Four wires of a radio noise suppressor end in this housing, which hangs under a 1.2 mm steel sheet and takes the car's harness plug. The sheet has an 8.2 mm hole crossed by a 16.5 x 3.5 mm slot lying along the plug's path; the plug's nose is 16 x 14 mm with a groove in one side and a latch below, its four sockets sit 6 mm apart across and 6.4 mm in height, centred 1.55 mm above the nose's middle, and it is pushed on with up to 40 N. Each bought terminal has a box 3.4 x 2.7 mm and 12 mm long, folded from 0.3 mm strip, then a 2.3 x 0.64 mm blade 9.5 mm long, centred 2.05 mm above the box's underside, where a window 2.8 mm wide and 6.4 mm long ends 2.3 mm behind the box's front; the cabin reaches 85 °C, and 50,000 housings are needed a year.

Everything here has to snap, so the housing is one moulding in PA6, a tough nylon that bears the bending of wings and lances. It parts through the clip, with cores from both ends.

The hood is 16.8 mm deep with a key for the plug's groove and a ramp for its latch. Blades stand 7.8 mm into it. Its sizes are no catalogue's: hood, key and ramp must be checked against the car's plug before the mould is made.

Each terminal slides into a cavity with 0.15 mm of play, past a lance that springs into its window. The lance's end is 2.4 x 0.8 mm, but the window's edge is 0.3 mm strip and meets only 2.4 x 0.3 mm of it, which bears 32 N at 45 MPa; a quarter of the plug's push is 10 N. A funnel leads the blade through the front wall.

On top, two wings fold through the round hole and catch by 0.5 mm a side. Two leaves press on the sheet's underside with 0.25 mm of bend and take up play. A rib 16.2 mm long lies in the slot, 0.15 mm short at each end; it stops turning and passes the plug's push to the slot's end. Rails 0.5 mm under the sheet limit tipping and over-pressing.

CAD program (CadQuery, mm):

```python
"""Connector housing. The origin is the middle of the wire face and y runs towards the plug; the arm is the steel sheet above."""

import cadquery as cq
from math import atan2, cos, radians, sin, tan

SHEET = 1.2
KEY_D = 8.2
KEY_L = 16.5
KEY_W = 3.5
ROW_Y = 10.5
DRAFT, ROOT_R = 0.6, 0.3
BLADE_W = 2.3
BLADE_T = 0.64
BLADE_Z = 2.05
BOX_W = 3.4
BOX_H = 2.7
BODY_W, BODY_H, BODY_L, BODY_R = 13.3, 14.5, 22, 0.6
HOOD_W, HOOD_H, HOOD_L, HOOD_WALL = 19, 17, 18, 1.2
HOUSING_Y, CLIP_X, STAND_OFF = -20.5, -1, 2.5
CLIP_Y = ROW_Y - HOUSING_Y
CLIP_Z = HOOD_H / 2 + STAND_OFF + SHEET  # level of the arm's top
RAIL_X, RAIL_W, RAIL_GAP = 8, 1, 0.5  # rails stop the clip past its click, with room for the folded wings to swing out
LEAF_X, LEAF_KNEE, LEAF_T, LEAF_GAP, PRELOAD = 6.6, 4.4, 0.75, 1, 0.25  # two leaves press on the arm's underside
RIB_T, RIB_L, RIB_H, RIB_R = 2.3, 16.2, 1.5, 0.9
FOOT_W, FOOT_Z = KEY_W - 0.1, -0.5  # the rib's foot fills the slot below the arm's top
HEAD_H, HEAD_D, HEAD_L = 8.2, 6.4, 6.5
WING_D, WING_ROOT, WING_LAND = 9.2, 6.3, 0.7
WING_T, WING_TOE, WING_PLAY = 1.1, 0.9, 0.1  # toes centre the clip; the ledges bear on the arm's top
CATCH_W, CATCH_L, CATCH_H = 3, 4, 1.2  # ramp for the plug's latch
WAY_X, WAY_Z, WAY_DROP = 6, 6.4, 0.5
WAYS = [(i * WAY_X / 2, k * WAY_Z / 2 - WAY_DROP) for i in (-1, 1) for k in (1, -1)]
WAY_L = 21.7
WAY_PLAY = 0.15
FUNNEL = 0.35
FUNNEL_L = 0.6
WAY_W, WAY_H = BOX_W + WAY_PLAY, BOX_H + WAY_PLAY
LANCE_W, LANCE_GAP, LANCE_ROOT, LANCE_TIP = 2.6, 0.8, 9.5, 19
LANCE_FOOT, LANCE_CHIN = 1.5, 0.7  # depth of its underside at the root and at the tip
LANCE_Z = (LANCE_ROOT - WAY_L) * tan(radians(DRAFT))  # the cavity's floor at the lance's root
POCKET_H, POCKET_L, POCKET_Z = 1, 7, -1.7  # cores out the wall under each cavity
BARB_H, BARB_L, BARB_LAND = 0.8, 6, 0.8


def symmetric(half):
    """Outline from its right half."""
    return half + [(-x, y) for x, y in half[::-1]]


def across(y, z=0):
    """Workplane at y with axes x and z; it faces -y."""
    return cq.Workplane("XZ", origin=(0, y, z))


def rounded(width, height, radius):
    """Sketch of a rectangle with round corners."""
    return cq.Sketch().rect(width, height).vertices().fillet(radius)


def flared(y, end, z, width, height):
    """Rectangular core centred on z that widens by the draft from y to end."""
    growth = 2 * abs(end - y) * tan(radians(DRAFT))
    return (
        across(y, z)
        .rect(width, height)
        .workplane(offset=y - end)
        .rect(width + growth, height + growth)
        .loft(ruled=True)
    )


def blade_slot():
    """Funnel and slot that guide a blade through the front wall of its cavity."""
    width, height = BLADE_W + WAY_PLAY, BLADE_T + WAY_PLAY
    return (
        across(WAY_L, BLADE_Z)
        .rect(width + 2 * FUNNEL, height + 2 * FUNNEL)
        .workplane(offset=-FUNNEL_L)
        .rect(width, height)
        .workplane(offset=WAY_L + FUNNEL_L - BODY_L - HOOD_WALL)
        .rect(width, height)
        .loft(ruled=True)
    )


def terminal_way():
    """One terminal's cavity, open to the wire face; z = 0 is its floor."""
    return flared(WAY_L, 0, WAY_H / 2, WAY_W, WAY_H).union(blade_slot())


def lance_room():
    """Room round one lance, open to the hood below the blade."""
    height = BARB_H + LANCE_FOOT + LANCE_GAP
    return flared(LANCE_ROOT, BODY_L + HOOD_WALL, BARB_H - height / 2, LANCE_W + 2 * LANCE_GAP, height)


def lance():
    """Strut that rises from the floor of a cavity; its barb stands in the terminal's window."""
    ramp = LANCE_TIP - BARB_L
    finger = (
        cq.Workplane("YZ")
        .polyline([(LANCE_ROOT, LANCE_Z), (LANCE_ROOT, -LANCE_FOOT), (ramp, ROOT_R / 2 - LANCE_FOOT), (LANCE_TIP, -LANCE_CHIN),
                   (LANCE_TIP, BARB_H), (LANCE_TIP - BARB_LAND, BARB_H), (ramp, 0)])
        .close()
        .extrude(LANCE_W, both=True)
    )
    return finger.intersect(
        across(LANCE_ROOT).rect(LANCE_W, 2 * WAY_H).extrude(LANCE_ROOT - LANCE_TIP, taper=DRAFT)
    )


def anchor_clip():
    """Two wings hang from the head of a rib that keys into the slot; z = 0 is the arm's top."""
    base, neck_r = -SHEET - STAND_OFF - HOOD_WALL / 2, KEY_D / 2 - WING_PLAY
    rib = (
        across(0, (base + HEAD_H) / 2)
        .rect(RIB_T, HEAD_H - base)
        .extrude(RIB_L / 2, both=True, taper=DRAFT)
        .intersect(
            cq.Workplane("YZ")
            .polyline(symmetric([(RIB_L / 2, base), (RIB_L / 2, RIB_H), (HEAD_L / 2 - WING_T / 2, HEAD_H - WING_T)]))
            .close()
            .extrude(RIB_T, both=True)
        )
        .edges("|Z")
        .edges("<Y or >Y")
        .fillet(RIB_R)
    )
    foot = (
        across(0)
        .polyline(symmetric([(FOOT_W / 2, base), (FOOT_W / 2, FOOT_Z), (RIB_T / 2 - ROOT_R, ROOT_R)]))
        .close()
        .extrude(KEY_L / 2, both=True, taper=DRAFT)
        # it ends flush with the rib, which leads it into the slot
        .intersect(cq.Workplane("XY").slot2D(RIB_L, KEY_W, 90).extrude(HEAD_H, both=True))
    )

    # the head's dome is level at its top
    half_angle = atan2(HEAD_H - WING_ROOT, HEAD_D / 2)
    dome_r = HEAD_D / 2 / sin(2 * half_angle)
    clip = (
        cq.Workplane("XZ")
        .polyline([(0, -WING_TOE), (neck_r, -WING_TOE), (neck_r, 0), (WING_D / 2, 0),
                   (WING_D / 2, WING_LAND), (HEAD_D / 2, WING_ROOT)])
        .threePointArc((dome_r * sin(half_angle), HEAD_H - dome_r * (1 - cos(half_angle))), (0, HEAD_H))
        .close()
        .revolve(360, (0, 0, 0), (0, 1, 0))
        # round lobes pass the hole with no more bend than their catch
        .intersect(cq.Workplane("XY").slot2D(WING_D + 2 * WING_PLAY, HEAD_L).extrude(2 * HEAD_H, both=True))
        .cut(
            cq.Workplane("XZ")
            .polyline(symmetric([(neck_r - WING_T, -SHEET), (neck_r - WING_T, RIB_H), (HEAD_D / 2 - WING_T, WING_ROOT)]))
            .close()
            .extrude(HEAD_L, both=True)
        )
        .union(rib)
        .union(foot)
    )

    # the leaves stand as moulded; the arm bends them down by the preload
    low, tip = LEAF_GAP - SHEET - STAND_OFF, PRELOAD - SHEET
    reach = (KEY_L - KEY_W) / 2
    outline = (
        across(0)
        .polyline(symmetric([(LEAF_KNEE + ROOT_R, low), (LEAF_X, tip - LEAF_T), (LEAF_X, tip), (LEAF_X - ROOT_R, tip), (LEAF_KNEE, low + LEAF_T)]))
        .close()
        .val()
    )
    edge = outline.offset2D(-reach * tan(radians(DRAFT)), "intersection")[0].translate(cq.Vector(0, -reach, 0))
    leaves = cq.Workplane(obj=cq.Solid.makeLoft([outline, edge], True))
    return clip.union(leaves).union(leaves.mirror("XZ"))


def hood_room():
    """Room for the plug, open to the front."""
    depth = HOOD_L - HOOD_WALL

    def section(inset):
        return (
            rounded(HOOD_W - 2 * HOOD_WALL - 2 * inset, HOOD_H - 2 * HOOD_WALL - 2 * inset, BODY_R - inset)
            .reset()
            .push([(HOOD_WALL - HOOD_W / 2, WAY_Z / 2)])  # a key lets the plug in one way only
            .rect(2 * HOOD_WALL + 2 * inset, HOOD_WALL + 2 * inset, mode="s")
        )

    return (
        across(BODY_L + HOOD_L)
        .placeSketch(section(0), section(depth * tan(radians(DRAFT))).moved(cq.Location((0, 0, depth))))
        .loft(ruled=True)
        .faces("<Y")
        .edges()
        .fillet(ROOT_R)
    )


housing = across(BODY_L).placeSketch(rounded(BODY_W, BODY_H, BODY_R)).extrude(BODY_L, taper=DRAFT)
housing = housing.union(
    across(CLIP_Y)
    .placeSketch(rounded(HOOD_W, HOOD_H, HOOD_WALL + BODY_R))
    .extrude(HOOD_L / 2, both=True, taper=DRAFT)
)
# the corner between the body and the back of the hood
housing = housing.edges(
    cq.selectors.BoxSelector(
        (-BODY_W / 2 - ROOT_R, BODY_L - ROOT_R, -BODY_H / 2 - ROOT_R),
        (BODY_W / 2 + ROOT_R, BODY_L + ROOT_R, BODY_H / 2 + ROOT_R),
    )
).fillet(2 * ROOT_R)

rail_h = STAND_OFF + 2 * HOOD_WALL
housing = housing.union(
    across(CLIP_Y, CLIP_Z - SHEET - RAIL_GAP - rail_h / 2)
    .pushPoints([(CLIP_X + side * RAIL_X, 0) for side in (-1, 1)])
    .rect(RAIL_W, rail_h)
    .extrude(HOOD_L / 2, both=True, taper=DRAFT)
)
housing = housing.union(anchor_clip().translate((CLIP_X, CLIP_Y, CLIP_Z)))
housing = housing.union(
    cq.Workplane("YZ", origin=(0, CLIP_Y, -HOOD_H / 2))
    .polyline([(0, HOOD_WALL / 2), (0, -CATCH_H), (CATCH_L, HOOD_WALL / 2)])
    .close()
    .extrude(CATCH_W / 2, both=True)
)
housing = housing.cut(hood_room())

way, room, finger = terminal_way(), lance_room(), lance()
pocket = across(0, POCKET_Z).placeSketch(rounded(WAY_W, POCKET_H, ROOT_R)).extrude(-POCKET_L, taper=DRAFT)
for x, z in WAYS:
    housing = (
        housing.cut(way.translate((x, 0, z)))
        .cut(room.translate((x, 0, z)))
        .union(finger.translate((x, 0, z)))
        .cut(pocket.translate((x, 0, z)))
    )

result = housing
```
